A vertical air drive has its slide at the back. This arm rides on the slide and carries an adjustable M8 stop rod beside the drive's body. 10 are needed a year.

Datum: on the slide's mounting face, in the middle of its width and on the screws' level.

- Mounting face, 37 mm wide: M5 threads 6 mm left and right, and 4 mm dowels 14.5 mm left and right, standing out 6 mm. All lie on one level.
- Drive body: 38 mm wide, reaching forward from the face; the arm must not touch it.
- Stop rod: vertical, 27 mm to the right and 28.5 mm in front of the face. It is turned to set the stroke and locked by a nut on top.
- A cam plate, held by the same M5 screws, sits 24.5 mm behind the face.
- Air tubes pass on the right, from 15 mm behind the face.
- Height free: 8 mm below the screws' level, 45 mm above it.

At each stroke's end the rod takes a blow of 450 N, straight down.

The blow acts beside and in front of the mounting face, so the arm has to reach round the drive's corner. I mill it in one piece from 6061-T6. Outline, thread and dowel holes are cut in the solid, and the corner for the drive comes out last, while the block is still stiff to hold.

It is 16 mm high. The part beside the drive is 14 mm wide and clears the body by 1 mm. The bridge behind the corner is 12 mm thick and leaves the tubes 3 mm. That bridge is the weakest place: 450 N at 34.5 mm twists it with 15.5 N m, about 30 N/mm² of shear in a 12 x 16 section. The alloy bears several times that.

The M8 thread runs through all 16 mm, so the rod is well guided. Behind the slide the arm is 24.5 mm thick, which puts the cam on its plane. The dowel holes are reamed to 4.02 mm to slip on; the M5 holes have clearance.

CAD program (CadQuery, mm):

```python
"""Stop arm. Origin: 8 mm in front of the datum on the slide's mounting face; X to the right, Y to the back, Z up. It reaches round the drive's right side."""

import cadquery as cq

BOTH = (-1, 1)
CLEARANCE = {3: 3.4, 4: 4.5, 5: 5.5, 6: 6.6, 8: 9}
SMALL_EDGE = 0.3
HALF_GAP = 42
LIFT_X = -18.5
LIFT_W = 38
LIFT_SIDE = LIFT_X + LIFT_W / 2
SLIDE_Y = 8
SLIDE_W = 37
MOUNT_SCREW_X = 6
MOUNT_DOWEL_X = 14.5
DOWEL_SLIP = 4.02
LIMIT_T = 15
PLUNGER_X = 8
TOP_VALVE_Y = -20.5
HOME_VALVE_Y = HALF_GAP - LIMIT_T / 2
STOP_X = LIFT_SIDE + PLUNGER_X
STOP_Y = TOP_VALVE_Y
STOP_ROD_D = 8
CAM_T = 4
CAM_Y = HOME_VALVE_Y - CAM_T / 2
ARM_W, ARM_H, ARM_BRIDGE = 14, 16, 12

ARM_X0, ARM_X1, ARM_Y0 = STOP_X - LIFT_X - ARM_W / 2, STOP_X - LIFT_X + ARM_W / 2, STOP_Y - ARM_W / 2

# Corners (x, y) or (x, y, radius)
ARM_OUTLINE = [(ARM_X0, ARM_Y0), (ARM_X1, ARM_Y0, 5), (ARM_X1, SLIDE_Y + ARM_BRIDGE, 8), (SLIDE_W / 2, SLIDE_Y + ARM_BRIDGE, 5.5),
               (SLIDE_W / 2, CAM_Y, 1), (-SLIDE_W / 2, CAM_Y, 1), (-SLIDE_W / 2, SLIDE_Y), (ARM_X0, SLIDE_Y)]

arm = cq.Workplane("XY").polyline([corner[:2] for corner in ARM_OUTLINE]).close().extrude(ARM_H / 2, both=True)
for x, y, *radius in ARM_OUTLINE:
    if radius:
        arm = arm.edges("|Z").edges(cq.selectors.NearestToPointSelector((x, y, 0))).fillet(radius[0])

# Tapped hole for the stop rod
arm = (
    arm.copyWorkplane(cq.Workplane("XY", origin=(STOP_X - LIFT_X, STOP_Y, ARM_H / 2)))
    .pushPoints([(0, 0)])
    .hole(STOP_ROD_D)
)

# Holes for two screws and two dowels, from the back through to the slide
back = cq.Workplane("ZX", origin=(0, CAM_Y, 0))
arm = (
    arm.copyWorkplane(back)
    .pushPoints([(0, s * MOUNT_SCREW_X) for s in BOTH])
    .hole(CLEARANCE[5])
    .copyWorkplane(back)
    .pushPoints([(0, s * MOUNT_DOWEL_X) for s in BOTH])
    .cskHole(DOWEL_SLIP, round(DOWEL_SLIP) + 2 * SMALL_EDGE, 90)
)

result = arm
```
